Until a brake cylinder is fitted, dirt must be kept out of its fluid inlet. The fitter removes the closure by hand and throws it away.

- Datum: the end face of the inlet's 16 mm round boss.
- The hole is threaded M10 x 1, with thread crests at 9 mm and a countersunk mouth 10.6 mm across. Full thread runs to 7.25 mm deep.
- The rim of a conical sealing seat lies 10 mm deep. Nothing may touch or mark it.
- The closure must go in with a straight push and stay in through transport and storage, without shedding particles.
- A fitter must not overlook it.
- There is no pressure and no fluid.
- 100,000 a year, at the lowest cost.

For a throwaway closure in this number, one injection-moulded piece of LDPE is the cheap answer. It is soft enough to push past a thread without cutting chips, and bright yellow so that it is seen.

The shank tapers from 9.2 to 9.0 mm. Two round rings on it, 9.5 mm across, are 0.5 mm tight on the 9 mm crests and hold the plug in. The shank is 6.5 mm long, which leaves 3.5 mm to the rim of the seat.

A 15.5 mm flange covers the countersunk mouth and rests on the boss. It stands 3.5 mm high, to give fingers an edge to pull.

The plug is hollow from the outer side, with walls of about 1.2 mm, so it cools quickly and evenly and uses little plastic. Faces have 1° of draft. The mould parts under the flange, and the rings stand out only about 0.2 mm a side, so they strip from the cavity without slides.

CAD program (FreeCAD, mm):

```python
"""Plug."""

import FreeCAD as App
import Part
from FreeCAD import Vector
from math import radians, tan

INLET_D, INLET_PITCH = 10, 1  # ISO 4038 port M10 x 1 for a flared 4.75 mm pipe
PLUG_D, PLUG_H = 15.5, 3.5
PLUG_L, PLUG_WALL, PLUG_DRAFT = 6.5, 1.2, 1
PLUG_SHANK_D = INLET_D - INLET_PITCH + 0.2
RING_D, RING_W, RING_PITCH = 9.5, 1, 2  # two rings, 0.5 tight on the inlet thread's crests

slope = tan(radians(PLUG_DRAFT))
top = (PLUG_D / 2 - PLUG_H * slope, PLUG_H)
root, toe = (PLUG_SHANK_D / 2, 0), (PLUG_SHANK_D / 2 - PLUG_L * slope, -PLUG_L)
dish = (top[0] - PLUG_WALL - PLUG_H * slope, PLUG_WALL)
throat, floor = (root[0] - PLUG_WALL, PLUG_WALL), (toe[0] - PLUG_WALL, PLUG_WALL - PLUG_L)
sharp = (PLUG_D / 2, top[0] - PLUG_WALL)  # radii of the two edges left sharp

points = [(0, -PLUG_L), toe, root, (PLUG_D / 2, 0), top, (top[0] - PLUG_WALL, PLUG_H), dish, throat, floor,
          (0, PLUG_WALL - PLUG_L)]
profile = Part.makePolygon([Vector(x, 0, z) for x, z in points + points[:1]])
plug = Part.Face(profile).revolve(Vector(0, 0, 0), Vector(0, 0, 1), 360)
edges = [
    e for e in plug.Edges
    if isinstance(e.Curve, Part.Circle) and all(abs(e.Curve.Radius - r) > 0.01 for r in sharp)
]
plug = plug.makeFillet(PLUG_WALL / 2, edges)

rings = [
    Part.makeTorus((RING_D - RING_W) / 2, RING_W / 2, Vector(0, 0, -k * RING_PITCH))
    for k in (1, 2)
]

result = plug.multiFuse(rings)
Part.show(result)
```
